A folding propeller needs its lower hub plate. The motor offers a 42 mm boss with four M4 threads on a 31 mm circle, at 45° to the blades' line, and a 12 mm shaft that stands 5 mm proud as a pilot.

Two blades turn on 8 mm shoulder screws, 35 mm from the shaft on opposite sides. Each blade's root is a 30 mm disc, 12 mm thick. A 4 mm strap above ties the two screws together. Blade, washers, strap and springs fill 19 mm of the 25 mm shoulder, and this plate fills the rest.

At 4,200 rpm each blade pulls 4.4 kN outward. For gusts, allow 142 N of lift a blade, about 285 mm beyond its screw. Balance matters. Outdoors, wet. 12,000 a year.

The shoulder leaves 6 mm for the plate. The strap shares the outward pull, so 2.2 kN comes here. Lift tips the blade with 40 N m; over the 18 mm between plate and strap that adds about 2.3 kN. Beside each 8 mm hole the plate keeps 23 × 6 mm of metal, so 4.5 kN makes some 32 MPa. That is low for 6061-T6, as it should be for a load that returns with every flight.

The outline is a long lozenge, 100 mm by about 46 mm. It is widest at the motor's boss and rounded with 14 mm at the corners near the blades.

A die blanks it from sheet. All holes are then drilled, and the 12 mm pilot and the two 8 mm pivots are reamed, since their position and fit decide the balance. The four M4 holes have clearance at 4.5 mm, so the pilot alone centres the plate. Tumbling takes off the edges before anodising.

The model, in CadQuery:

```python
"""Blade plate."""

import cadquery as cq

M4_CLEAR = 4.5
SHAFT_D = 12
MOTOR_BOSS_D = 42
PROP_CIRCLE = 31
BLADE_PIVOT = 35
PLATE_T = 6
BLADE_ROOT_D = 30
SHOULDER_D = 8

end, r = BLADE_PIVOT + BLADE_ROOT_D / 2, BLADE_ROOT_D / 2
half = [(end, r - 3), (0, MOTOR_BOSS_D / 2 + 3), (-end, r - 3)]

plate = (
    cq.Workplane("XY")
    .polyline(half + [(-x, -y) for x, y in half])
    .close()
    .extrude(PLATE_T)
    .edges("|Z")
    .edges(">Y or <Y")
    .fillet(40)
    .edges("|Z")
    .edges(">X or <X")
    .fillet(r - 1)
)

plate = (
    plate.faces(">Z")
    .workplane(origin=(0, 0, PLATE_T))
    .hole(SHAFT_D)
    .polarArray(PROP_CIRCLE / 2, 45, 360, 4)
    .hole(M4_CLEAR)
    .pushPoints([(BLADE_PIVOT, 0), (-BLADE_PIVOT, 0)])
    .hole(SHOULDER_D)
)

result = plate
```
